Behind one hip of a walking exoskeleton sits a small plastic box with a motion sensor. It is the outermost thing on that side, so it meets door frames and chair arms first. This part takes those knocks on top of the box's cover.

- The cover's top is flat. From the line through its two screws, the flat reaches 9.8 mm toward the free end, 32 mm toward the hip and 28.8 mm to each side of the middle.
- The two screws are 30 mm apart. They are 2.9 mm tapping screws with heads 5.5 mm wide and 2.4 mm high, and they also hold the cover.
- The screw heads must not be struck or catch on clothing.
- The cover is thin plastic and shouldn't be pulled in at two small spots.
- It should add as little width as possible, and be cheap to replace when worn. Five a year.

The screw heads decide the height. A 2 mm base lies under them, and two ribs rise 3 mm from it, 0.6 mm higher than the heads. A door frame then rides on the ribs, and the whole guard adds only 5 mm.

As the wearer walks, though, the frame comes from the hip, more across the ribs than along them. It would catch on square edges of the base and the first rib, 5 mm high together. The ribs also stand aslant on the wearer, so an upright frame touches the first one's lower end first. So each rib's outer flank and both its ends slope at 45° down to the base's edge, which is 1 mm high, and the slope runs on round the corners. That leaves a crest 1 mm wide and 36 mm long, still longer than the 35.5 mm that the two screw heads span.

The ribs are 4 mm wide at the foot, one on each side of the screw line. The 10 mm channel between them leaves room for head and driver.

The base is 44 × 20 mm with 5 mm corners, since the slope takes 4 mm of their radius. It spreads the pull of both screws over the thin cover, and sits 1 mm off the screw line so that it ends inside the flat.

PA12 is tough enough to be scraped and dented without cracking. At five a year it is powder printed, ribs up, and a worn one is changed by taking out the two screws. The narrow crests wear sooner than flat ribs would, so it is changed before they lose the 0.6 mm that they stand above the heads.

The part in CadQuery (millimetres):

```python
"""Sensor guard. A ribbed bumper, which also spreads the pull of the cover's screws.

x runs from the hip's axis toward the box's free end, and z outward.
The screw line lies at x = 96, and the cover's top at z = 26.
"""

import cadquery as cq

CLEAR = {3: 3.4, 4: 4.5, 5: 5.5}
SENSOR_Z = (8, 24)
SENSOR_WALL = 2
SENSOR_SCREWS = [(96, 15), (96, -15)]


def circles(places, diameter, z=0.0):
    return cq.Workplane("XY", origin=(0, 0, z)).pushPoints(places).circle(diameter / 2)


base = SENSOR_Z[1] + SENSOR_WALL
guard = (
    cq.Workplane("XY", origin=(SENSOR_SCREWS[0][0] - 1, 0, base))
    .rect(20, 44)
    .extrude(5)
    .edges("|Z")
    .fillet(5)
    .faces(">Z")
    .edges()
    .chamfer(4)  # a door frame slides up it; the corners' radius must stay larger
)
channel = (  # the channel for the screw heads leaves a rib on each side
    cq.Workplane("XY", origin=(SENSOR_SCREWS[0][0] - 1, 0, base + 2))
    .rect(10, 44)
    .extrude(3)
)
guard = guard.cut(channel).cut(circles(SENSOR_SCREWS, CLEAR[3], base).extrude(2))

result = guard
```
